Eight copper wafer holders orbit and spin in vacuum. Design the turning body that bears their spindles and shares out their cooling water.

Heights are from its rear face, which sits on the drive shaft's flange (four M8 threads, 78 mm circle).
- **Shaft nose:** 49.96 mm across, 50 mm long. Water leaves its end and returns at 37 mm; a drain to air opens at 21 mm. Its O-rings, at 13, 29 and 45 mm, seal these from each other and from the vacuum.
- **Spindles:** 25 mm, on a 460 mm circle, with supply at 53, return at 37 and drain at 21 mm. Each runs in two 25 x 37 x 7 mm bearings, at 0 to 7 and 73 to 80 mm. At either end a water seal, a drained space and a vacuum seal follow each other. A slanted hole in the spindle drains the front space to the rear one.
- **Shield:** eight M5 pillars on a 505 mm circle, halfway between spindles.

Holders turn from 85 mm up, gears from 2 mm below. Water: 6 l/min, 0.5 MPa. Drive: 43 N m. The tilt drive has little to spare, so save weight. Ten a year.

Water has to reach eight spindles without a pipe or hose in the vacuum, so the body itself is the manifold: a 6061 disc, 530 mm across, turned and gun-drilled.

- **Thickness:** 80 mm, which the two bearings, the seals and three water levels take up.
- **Waterways:** at each spindle three 6 mm holes run in from the rim, for supply, return and drain. Plugs welded into the rim close all 24. One branch carries 0.75 l/min at 0.44 m/s.
- **Spindle bores:** 25.2 mm. The close land round the spindle parts supply from return, so no seal is needed there. Seal grooves are cut straight into the bore. All eight are bored in one set-up after the plugs are welded, so welding can't pull them out of place.
- **Weight:** eight 100 mm holes between the spindles take out 8 x 7854 mm² x 80 mm, or 13.6 kg.
- **Surface:** nickel-plated inside and out. In bare aluminium waterways, water that also wets copper would cause pitting.

The part in FreeCAD (millimetres):

```python
"""Carrier. Its rear face lies on z = -102 and z grows toward the holders, so a height in the brief is z + 102."""

import math
import FreeCAD as App
import Part
from FreeCAD import Vector


def polar(r, angle):
    return r * math.cos(math.radians(angle)), r * math.sin(math.radians(angle))


def circle_of(d, n, start=0, about=(0, 0)):
    return [(about[0] + u, about[1] + v) for u, v in (polar(d / 2, start + 360 * k / n) for k in range(n))]


CLEAR = {3: 3.4, 4: 4.5, 5: 5.5, 6: 6.6, 8: 9, 10: 11, 12: 14, 20: 22}
BEARINGS = {  # bore, outside, width, over the inner ring
    "6008": (40, 68, 15, 49), "6010": (50, 80, 16, 59.6),
    "6016": (80, 125, 22, 94.4), "6203": (17, 40, 12, 24.4), "6805": (25, 37, 7, 28.8),
}
TIGHT = 0.02  # interference of dowels and outer rings
LEAD_IN = 1  # chamfer where a bearing, seal or wheel is pushed on or in
HOLDERS = 8
ORBIT_R = 230
CARRIER_D, CARRIER_ZS, CARRIER_PCD, CARRIER_PLUG = 530, (-102, -22), 78, (10, 259, 264)  # a plug's diameter, and its two radii
SPINDLE_BORE = 25.2
SPINDLE_BEARING = BEARINGS["6805"][1:3]
BEARING_RELIEF, GALLERY_W = (33, 0.5), 6  # clear of the inner ring: diameter, depth
SUPPLY_Z, RETURN_Z, DRAIN_Z = WAY_ZS = -49, -65, -81  # the drain is open to air
SPINDLE_SEAL_ZS = (-43.5, -73)
VACUUM_SEAL_ZS = (-32.5, -90)
SPINDLE_GROOVE = (29.9, 2.2)
VACUUM_GROOVE = (29.9, 2.8)  # of the X-rings
CARRIER_GROOVES = [(z, width) for zs, width in ((VACUUM_SEAL_ZS, VACUUM_GROOVE[1]), (SPINDLE_SEAL_ZS, SPINDLE_GROOVE[1]), (WAY_ZS, GALLERY_W)) for z in zs]
SHIELD_PCD = 505


def turned(points):
    """A half section of (radius, z) revolved about z."""
    corners = [Vector(r, 0, z) for r, z in points]
    face = Part.Face(Part.makePolygon(corners + corners[:1]))
    return face.revolve(Vector(0, 0, 0), Vector(0, 0, 1), 360)


def rods(d, a, b, at):
    return [Part.makeCylinder(d / 2, b - a, Vector(u, v, a)) for u, v in at]


def radial_rods(d, a, b):
    """Rods from radius a to b at each holder and way."""
    along_x = App.Rotation(Vector(1, 1, 1), 120)  # z to x, x to y
    found = []
    for k in range(HOLDERS):
        turn = App.Placement(Vector(0, 0, 0), App.Rotation(Vector(0, 0, 1), 360 * k / HOLDERS))
        for z in WAY_ZS:
            tool = Part.makeCylinder(d / 2, b - a)
            tool.Placement = turn * App.Placement(Vector(a, 0, z), along_x)
            found.append(tool)
    return found


(back, front), (seat, width) = CARRIER_ZS, SPINDLE_BEARING
body = Part.makeCylinder(CARRIER_D / 2, front - back, Vector(0, 0, back))

# the bore for the nose
section = [(0, back), (25 + LEAD_IN, back), (25, back + LEAD_IN)]
for z in (DRAIN_Z, RETURN_Z):  # the nose's seals pass clear of the holes' edges
    section += [(25, z - 5.5), (25.8, z - 3.5), (25.8, z + 3.5), (25, z + 5.5)]
section += [(25, SUPPLY_Z + 5), (0, SUPPLY_Z + 5)]
body = body.cut(turned(section))

body = body.cut(rods(100, back, front, circle_of(370, HOLDERS, 180 / HOLDERS)))  # to save weight

# a spindle's bore, with its bearing seats, reliefs and grooves
bore_r, groove_r = SPINDLE_BORE / 2, SPINDLE_GROOVE[0] / 2  # its close land parts supply from return
seat_r, relief_r = (seat - TIGHT) / 2, BEARING_RELIEF[0] / 2
ends = []
for face, s in ((back, 1), (front, -1)):
    ends.append([
        (0, face),
        (seat_r + LEAD_IN / 2, face),
        (seat_r, face + s * LEAD_IN / 2),
        (seat_r, face + s * width),
        (relief_r, face + s * width),
        (relief_r, face + s * (width + BEARING_RELIEF[1])),
        (bore_r, face + s * (width + BEARING_RELIEF[1])),
    ])
section = ends[0]
for z, wide in sorted(CARRIER_GROOVES):
    section += [(bore_r, z - wide / 2), (groove_r, z - wide / 2), (groove_r, z + wide / 2), (bore_r, z + wide / 2)]
section += ends[1][::-1]
spindle = turned(section).translated(Vector(ORBIT_R, 0, 0))
body = body.cut([spindle.rotated(Vector(0, 0, 0), Vector(0, 0, 1), 360 * k / HOLDERS) for k in range(HOLDERS)])

# gun-drilled supply, return and drain; a welded plug shuts the outer end of each
body = body.cut(radial_rods(6, 20, CARRIER_D / 2 + 1))
body = body.cut(radial_rods(CARRIER_PLUG[0], CARRIER_PLUG[1], CARRIER_D / 2 + 1))

body = body.cut(rods(CLEAR[8], back, front, circle_of(CARRIER_PCD, 4, 180 / HOLDERS)))
body = body.cut(rods(5, front - 12, front, circle_of(SHIELD_PCD, HOLDERS, 180 / HOLDERS)))

result = body.removeSplitter()
Part.show(result)
```
